A robot wrist has a belt drive on each side of its cast fork. Design one cover that fits both sides.

Datum: the tilt axis on the fork's flat side face, with z up along the arm.
- The face is 55 mm wide to either side of the centre line up to z = 112, 43 mm at z = 200, and ends at z = 248. Below the axis it is round, 55 mm in radius.
- M4 threads at 46 mm either side at z = 38 and 130, and at 31 mm either side at z = 209.
- Round the axis a fixed flange, 88 mm in diameter, stands 8 mm high. Belts, pulleys and shafts reach 36 mm from the face.

The wrist dips between mould halves, so stay within 55 mm of the face. Expect knocks, grease and up to 50 °C. It comes off for belt work. 600 a year.

Symmetry about the centre line lets one shape serve both sides, and 600 a year then pay for a mould. ABS takes the knocks and the warmth.

The outline follows the fork: 54 mm in radius round the axis, straight to z = 112, then narrowing to a round top at z = 246. The cover is 48 mm deep with a 3 mm wall, so the inside clears the 36 mm of moving parts by 9 mm. The sides lean in by 15 mm over the depth. That frees the moulding from the tool and leaves fewer corners to catch in a mould. The top end is bevelled at 42°.

Six M4 screws sit in tapered wells and clamp 3 mm lugs at the fork's face, so short screws do and no head stands out. Inside corners have a 2 mm radius, and 1 mm at the wells' roots. The gate has a small flat land at the top end. Four spare ports have sunk seats, 13 mm across and 1 mm deep. Open 9 mm holes there would let grease in to the belts, so 2 mm of wall stays whole behind each seat. A port is drilled only when there is a fitting to fill it.

CAD program (FreeCAD, mm):

```python
"""Wrist cover.

The origin is the brief's datum, but here y runs up the arm, as the brief's z does, and z runs out from the fork's face.
"""

import math
import FreeCAD as App
import Part
from FreeCAD import Vector

FWD = Vector(1, 0, 0)
UP = Vector(0, 0, 1)
DOWN = Vector(0, 0, -1)

MOULD_R = 2  # in the inside corners of mouldings
COVER_R, COVER_TOP_R, COVER_TOP_Z, COVER_WAIST, COVER_H, COVER_SLOPE, COVER_WALL = 54, 39, 207, 112, 48, 15, 3
COVER_FACET = (218, 42)  # where the facet at the top leaves the face, and its slope
COVER_TOP, GATE_W, GATE_H = COVER_TOP_Z + COVER_TOP_R, 5, 1.8  # a flat land at the top end, where the gate is cut off
COVER_SCREWS, COVER_PORTS, COVER_LUG = [(46, 38), (46, 130), (31, 209)], [(11.5, 201), (28, 132)], 3
CLEARANCE = {3: 3.4, 4: 4.5, 5: 5.5, 6: 6.6, 8: 9, 10: 11}

COVER_HOLES = [Vector(s * x, z, COVER_LUG) for x, z in COVER_SCREWS for s in (-1, 1)]


def cover_outline(inset, z):
    """Round about the tilt axis, straight to the waist, then narrowing to a round top."""
    rise, less = COVER_TOP_Z - COVER_WAIST, COVER_R - COVER_TOP_R
    sweep = (rise ** 2 + COVER_R ** 2 - COVER_TOP_R ** 2) / (2 * less)
    angle = math.atan2(rise, sweep - COVER_R)
    half, top_r, side_r = COVER_R - inset, COVER_TOP_R - inset, sweep - inset
    x, y = top_r * math.cos(angle), COVER_TOP_Z + top_r * math.sin(angle)  # the shoulder
    side_x = COVER_R - sweep + side_r * math.cos(angle / 2)
    side_y = COVER_WAIST + side_r * math.sin(angle / 2)
    return Part.Wire([
        Part.Arc(Vector(-half, 0, z), Vector(0, -half, z), Vector(half, 0, z)).toShape(),
        Part.LineSegment(Vector(half, 0, z), Vector(half, COVER_WAIST, z)).toShape(),
        Part.Arc(Vector(half, COVER_WAIST, z), Vector(side_x, side_y, z), Vector(x, y, z)).toShape(),
        Part.Arc(Vector(x, y, z), Vector(0, COVER_TOP_Z + top_r, z), Vector(-x, y, z)).toShape(),
        Part.Arc(Vector(-x, y, z), Vector(-side_x, side_y, z), Vector(-half, COVER_WAIST, z)).toShape(),
        Part.LineSegment(Vector(-half, COVER_WAIST, z), Vector(-half, 0, z)).toShape(),
    ])


def cover_body(wall):
    """The cover's skin, or with wall its inside, less the wells of its screws."""
    height = COVER_H - wall
    top_inset = wall + COVER_SLOPE * height / COVER_H
    body = Part.makeLoft([cover_outline(wall, 0), cover_outline(top_inset, height)], True, True)
    if not wall:
        body = body.makeFillet(2, [e for e in body.Edges if e.CenterOfMass.z > height - 0.01])

    facet = Part.makeBox(200, 200, 100, Vector(-100, -100, -wall))
    facet.Placement = App.Placement(Vector(0, COVER_FACET[0], COVER_H), App.Rotation(FWD, -COVER_FACET[1]))
    body = body.cut(facet)
    if wall:
        body = body.makeFillet(MOULD_R, [e for e in body.Edges if e.BoundBox.ZMin > COVER_LUG])

    radius = 4.3 + (2.5 if wall else 0)
    for p in COVER_HOLES:
        foot = Vector(p.x, p.y, 0 if wall else COVER_LUG)
        well = Part.makeCone(radius, radius + 1, COVER_H, foot)
        if p.x < 0:  # the cone's seam faces outwards on both sides
            well.rotate(foot, UP, 180)
        body = body.cut(well)

    if wall:  # the roots of the wells: the curved edges that climb from the base
        roots = [
            e for e in body.Edges
            if e.BoundBox.ZMin < COVER_LUG < e.BoundBox.ZMax
            and e.Length > e.Vertexes[0].Point.distanceToPoint(e.Vertexes[-1].Point) + 0.01
        ]
        body = body.makeFillet(MOULD_R / 2, roots)
    else:  # sunk seats of four spare ports; the wall behind them stays whole until one is drilled
        for x, z in COVER_PORTS:
            for s in (-1, 1):
                body = body.cut(Part.makeCylinder(13 / 2, 1, Vector(s * x, z, COVER_H), DOWN))
    return body


def cover_pins():
    return [Part.makeCylinder(CLEARANCE[4] / 2, COVER_LUG, p, DOWN) for p in COVER_HOLES]


piece = cover_body(0).cut(cover_body(COVER_WALL))
for pin in cover_pins():
    piece = piece.cut(pin)
gate = Part.makeBox(GATE_W, COVER_WALL / 2, GATE_H, Vector(-GATE_W / 2, COVER_TOP - COVER_WALL / 2, 0))

result = piece.fuse(gate).removeSplitter()
Part.show(result)
```
